A vacuum gripper has four chambers, each with its own tube. This part shares the vacuum from one hose among them, and also carries the gripper. Datum: the middle of its underside, z up.

- Below: a flat bracket, solid in the middle, with four M5 screws on a 44 mm circle at 0, 90, 180 and 270°.
- Above: a 12 mm plate with the same four screws.
- Hose: rotary fitting, G1/4, 22 mm across flats, 7 mm stud.
- Chamber tubes: four G1/4 fittings, 16 mm across flats, 7 mm stud. They lead to elbows 23 mm high on the bracket at (±72, ±86).
- Air: 0.8 bar below the room's, with short blows of compressed air.
- Load: 294 N in any direction, 150 mm below the underside.
- 400 a year.

Five fittings need flat seats round one bore. Hexagonal bar of 6061-T6, 60 mm across flats, has them already, so only the ends are milled and the holes drilled and tapped. It is then anodised.

A 20 mm bore rises 76 mm from below. The solid bracket closes it, with an O-ring in a 1.6 mm recess, so no plug is needed. The 14 mm left at the top close it there.

Four ports at z 45 point roughly toward the chambers, high enough for the tubes to bend down to their elbows. The hose comes in at z 70, over one of them. At 25 mm apart, the two fittings' hexagons clear each other by 3 mm.

The load's lever to the top screws is 240 mm, which puts about 2 × 70.6 / (4 × 0.022) = 1.6 kN on the worst M5. The threads are 12 mm deep, enough for that.

The part in build123d (millimetres):

```python
"""Manifold."""

from collections import namedtuple
from math import cos, radians, sin
from build123d import *

G14 = 13.16
G14_PITCH = 1.337
MANIFOLD_AF = 60
MANIFOLD_H = 90
MANIFOLD_PCD = 44
MANIFOLD_BORE = 20
MANIFOLD_PORTS = (30, 150, 210, 330)
MANIFOLD_INLET, MANIFOLD_INLET_Z = 30, 70  # the hose comes in over the first port
DOWN = (Align.CENTER, Align.CENTER, Align.MAX)
FLIP = Rot(180, 0, 0)
Bore = namedtuple("Bore", "place d depth kind sink pitch", defaults=("drill", 0, 0))


def polar(r, angle):
    return r * cos(radians(angle)), r * sin(radians(angle))


def spread(count, start=0):
    return [start + 360 * k / count for k in range(count)]


def circle_of(r, angles, z=0, turn=Location()):
    return [Pos(*polar(r, a), z) * turn for a in angles]


def radial(r, angles, z=0):
    return [Rot(0, 0, a) * Pos(r, 0, z) * Rot(0, 90, 0) for a in angles]


def bores(places, *sizes, **more):
    return [Bore(place, *sizes, **more) for place in places]


def drill(holes):
    """Cuts these holes into the part that is being built."""
    for d, depth, sink in dict.fromkeys((h.d, h.depth, h.sink) for h in holes):
        with Locations(*[h.place * Pos(0, 0, 0.5 * bool(sink)) for h in holes if (h.d, h.depth, h.sink) == (d, depth, sink)]):
            Cylinder(d / 2, depth + 0.5 * bool(sink), align=DOWN, mode=Mode.SUBTRACT)
            if sink:
                Cone(d / 2 - 0.5, sink / 2 + 0.5, (sink - d) / 2 + 1, align=DOWN, mode=Mode.SUBTRACT)


def hexagon(across, z=0):
    with BuildSketch(Plane.XY.offset(z)) as flats:
        RegularPolygon(across / 2, 6, major_radius=False)
    return flats.sketch


def manifold_screws(z, turn=Location()):
    return circle_of(MANIFOLD_PCD / 2, spread(4), z, turn)


def manifold_inlet():
    return radial(MANIFOLD_AF / 2, [MANIFOLD_INLET], MANIFOLD_INLET_Z)[0]


def manifold_holes():
    ports = [*radial(MANIFOLD_AF / 2, MANIFOLD_PORTS, MANIFOLD_H / 2), manifold_inlet()]
    return ([Bore(FLIP, MANIFOLD_BORE, MANIFOLD_H - 14)] + bores(manifold_screws(0, FLIP) + manifold_screws(MANIFOLD_H), 5, 12, "tap")
            + bores(ports, G14, 9.5, "tap", pitch=G14_PITCH) + bores(ports, 8, MANIFOLD_AF / 2 - 7))


def o_ring_seat():
    return Bore(FLIP, 28, 1.6)


with BuildPart() as manifold:
    extrude(hexagon(MANIFOLD_AF), MANIFOLD_H)
    drill([*manifold_holes(), o_ring_seat()])

result = manifold.part
```
